Rotating base of a camera ball, 75 mm across, on a toy rover. Datum: the base's underside, on the vertical pan axis.

- Bearing below: a greased bore, 16.4 mm at 4.6 mm down, narrowing to 16.16 mm at 16.5 mm down. A standard 16 × 1 circlip beneath holds the ball. A fixed rail, 34.4 to 36 mm from the axis and 0.15 mm below the underside, keeps it from rocking.
- Drive: a gear round the axis, 4.5 mm thick, against the underside, with two radial slots 3.1 × 2.7 mm at 11 mm radius.
- Stop: a loose 6 mm peg circles at 30 mm radius, its top 0.7 mm below the underside. This part must push it, touching at a centre distance of 5.5 mm. The stop's arm and two fixed lugs lie from 5.3 mm down, and this part must pass over them.
- Ball halves: four horizontal 2.6 × 8 mm tapping screws at x ±15, z 7.5, driven inward against faces at y ±23.
- The camera's leads, a bundle of about 5 mm, pass down the axis and need strain relief above.
- Between the halves, a band 25.2 mm wide tilts with the camera and sweeps down to z 4.2. An opening in it clears the leads and their strain relief.
- Worst case: a hand twists the ball with 0.2 N m.
- Room: 38.4 mm radius.
- 50,000 a year.

Base, shaft and cable duct share one axis, so they are one ABS moulding: a 2.5 mm disc with a hollow spindle.

The spindle tapers from 16.3 to 15.9 mm, matching the bearing and serving as draft. Its bore is 8.5 mm with chamfered mouths, so the leads don't chafe. The circlip's groove is 15.2 mm across, which still leaves 3.3 mm of wall.

Two 2.6 mm pegs drive through the gear's slots. With 0.2 N m at 11 mm radius each takes 9 N, or about 8 MPa in bending. Radial slots forgive differences in shrinkage between the two mouldings.

A 5 mm peg at 30 mm radius pushes the stop's 6 mm peg, which gives the 5.5 mm between centres.

On top, four lugs take the screws of the ball's halves, and a small post beside the bore takes a cable tie. Two slides form the groove and the screws' pilot holes.

CAD program (build123d, mm):

```python
"""Turntable. Floor of the ball, with the hollow spindle, whose mouths are eased for the leads.
The origin is the ball's centre, so the underside, the brief's datum, lies at z = -41.5."""

import math
from build123d import *

WALL = 2.2
RIB_DRAFT = 0.6
PILOT = 2.0
PLAY = 0.2
BALL_R = 37.5
BAND_HALF = 12.6
RING_T = 1.6
CHEEK_Y = BAND_HALF + PLAY + RING_T
TABLE, TABLE_T, SPINDLE, SPINDLE_BORE = -39, 2.5, 16, 8.5
CHEEK_SCREW = (15, 23, -34)
DOG_ARM = 30
DOG_PEG = 5
DOG_T = 3
DECK = -52
DECK_HUB = (-58, -46.1)
TIE_BAR = (3, 2)
TIE_POST = 4.55
SUB = Mode.SUBTRACT


def tan(degrees):
    return math.tan(math.radians(degrees))


def XY(z):
    return Plane.XY.offset(z)


def rod(d, a, b, draft=0.0, mode=Mode.ADD):
    """A round boss or pin from a to b, d across at a and narrower toward b by the draft."""
    way = Vector(b) - Vector(a)
    plane = Plane(a, z_dir=way)
    add(Solid.make_cone(d / 2, d / 2 - way.length * tan(draft), way.length, plane) if draft else Solid.make_cylinder(d / 2, way.length, plane), mode=mode)


def bore(d, a, b, draft=0.0):
    rod(d, a, b, draft, SUB)


def outline(plane, points, r=0.0):
    """A closed figure of straight lines, its corners rounded by r; a point's third number rounds that corner alone."""
    plain = [point[:2] for point in points]
    face = Face(Wire.make_polygon(plain))
    face = face if face.normal_at().Z > 0 else Face(Wire.make_polygon(plain[::-1]))
    for u, v, radius in (point for point in points if len(point) == 3):
        face = face.fillet_2d(radius, face.vertices().sort_by_distance((u, v, 0))[:1])
    return plane * (face.fillet_2d(r, face.vertices()) if r else face)


def oblong(plane, u0, u1, v0, v1, r=0.0):
    return outline(plane, [(min(u0, u1), min(v0, v1)), (max(u0, u1), min(v0, v1)), (max(u0, u1), max(v0, v1)), (min(u0, u1), max(v0, v1))], r)


def spun(points, mode=Mode.ADD, plane=Plane.XZ, r=0.0):
    """Revolves a figure of (radius, height) points about the plane's second axis."""
    revolve(outline(plane, points, r), Axis(plane.origin, plane.y_dir), mode=mode)


TABLE_UNDER, CLIP_Z, PAN_PEG, LUG_PILOT = TABLE - TABLE_T, DECK_HUB[0] - PLAY, 11, 6.5
CLIP_BORE = 15.2
CLIP_GROOVE = 1.1
SPINDLE_END = CLIP_Z - 3.6

x, y, z = CHEEK_SCREW
end, inside = SPINDLE_END, SPINDLE_BORE / 2
with BuildPart() as table:
    spun([(inside + 1.2, TABLE), (BALL_R, TABLE), (BALL_R, TABLE_UNDER), (SPINDLE / 2 + 0.14, TABLE_UNDER), (SPINDLE / 2 - 0.04, CLIP_Z), (CLIP_BORE / 2, CLIP_Z), (CLIP_BORE / 2, CLIP_Z - CLIP_GROOVE),
          (SPINDLE / 2 - 0.04, CLIP_Z - CLIP_GROOVE), (SPINDLE / 2 - 0.06, end + 0.6), (SPINDLE / 2 - 0.7, end), (inside + 1, end), (inside, end + 1), (inside + 0.25, TABLE - 1)])
    extrude(oblong(XY(TABLE - 1), -TIE_BAR[0] / 2, TIE_BAR[0] / 2, TIE_POST, TIE_POST + TIE_BAR[1]), 8, taper=RIB_DRAFT)
    rod(DOG_PEG, (0, -DOG_ARM, TABLE_UNDER), (0, -DOG_ARM, DECK + WALL + DOG_T + 0.8), RIB_DRAFT)
    for a in (-1, 1):
        rod(2.6, (a * PAN_PEG, 0, TABLE_UNDER), (a * PAN_PEG, 0, TABLE_UNDER - 3), 1)
        for s in (-1, 1):
            extrude(oblong(XY(TABLE), a * x - 2.7, a * x + 2.7, s * (CHEEK_Y + 1), s * y), z + 2.6 - TABLE, taper=RIB_DRAFT)
            bore(PILOT, (a * x, s * y, z), (a * x, s * (y - LUG_PILOT), z))

result = table.part
```
